Ten jet nozzles sit in a row in the underside of a plastic block, and one removable part must hold them in and stop them turning. From the middle of the block's front lower edge, the nozzles are 41 mm back at 30 mm pitch, the outer ones 135 mm either side. Their 17.8 mm heads end flush with the block; below that each has two flats 11 mm apart, facing front and rear, that reach 8 mm down. M5 screws enter the block 24 mm back, at 0 and 90 mm either side. At 6.2 bar each nozzle pushes down over a 12 mm seal. The block is 56 mm deep, and fittings leave 160 mm either way. Herbicide drips on it. Eighty a year.

Each nozzle pushes with 113 mm² × 0.62 MPa = 70 N, so the ten push with 700 N.

A flat plate with a window for each nozzle does both jobs. The windows are 11.3 mm across the flats, which limits twist to about 1.2 degrees and keeps each nozzle's jets spread along the row. The 17.8 mm head can't pass and rests on a ledge of about 3 mm front and rear. Along the row the windows are 19 mm long, which leaves 11 mm of plate between them.

The plate is 300 × 52 mm and 4 mm thick. The worst place is at an end screw, where two nozzles hang outboard: 4,200 N mm on the section beside the hole makes about 34 MPa. The nozzles also push 17 mm behind the line of screws: 700 N × 17 mm = 11,900 N mm bends the plate from front to rear, and makes about 16 MPa over its length less the three holes. Even added together, 50 MPa is low for stainless 304.

Laser cutting makes all ten windows and three screw holes in one pass. Three screws free the whole row for cleaning.

CAD program (CadQuery, mm):

```python
"""Narrow retainer."""

import cadquery as cq

NARROW_PITCH = 30
NARROW = 10
NARROW_LENGTH = NARROW * NARROW_PITCH
NARROW_YS = [(k - (NARROW - 1) / 2) * NARROW_PITCH for k in range(NARROW)]
CASSETTE_DEPTH = 56
VALVE_X = 41
RETAINER = 4
RETAINER_X = 24
RETAINER_HEEL = 4
NARROW_RETAINER_YS = (-90, 0, 90)
KEY_WINDOW = (11.3, 19)
CLEARANCE = {3: 3.4, 4: 4.5, 5: 5.5, 6: 6.6, 8: 9, 12: 13.5, 16: 17.5}

length = NARROW_LENGTH
valve_ys = NARROW_YS
screw_ys = NARROW_RETAINER_YS

windows = (
    cq.Workplane("XY")
    .pushPoints([(-VALVE_X, y) for y in valve_ys])
    .rect(*KEY_WINDOW)
    .extrude(-RETAINER)
    .edges("|Z")
    .fillet(2)
)

screw_holes = (
    cq.Workplane("XY")
    .pushPoints([(-RETAINER_X, y) for y in screw_ys])
    .circle(CLEARANCE[5] / 2)
    .extrude(-RETAINER)
)

plate = (
    cq.Workplane("XY")
    .center(-(CASSETTE_DEPTH + RETAINER_HEEL) / 2, 0)
    .rect(CASSETTE_DEPTH - RETAINER_HEEL, length)
    .extrude(-RETAINER)
    .edges("|Z")
    .fillet(3)
    .cut(windows)
    .cut(screw_holes)
)

result = plate
```
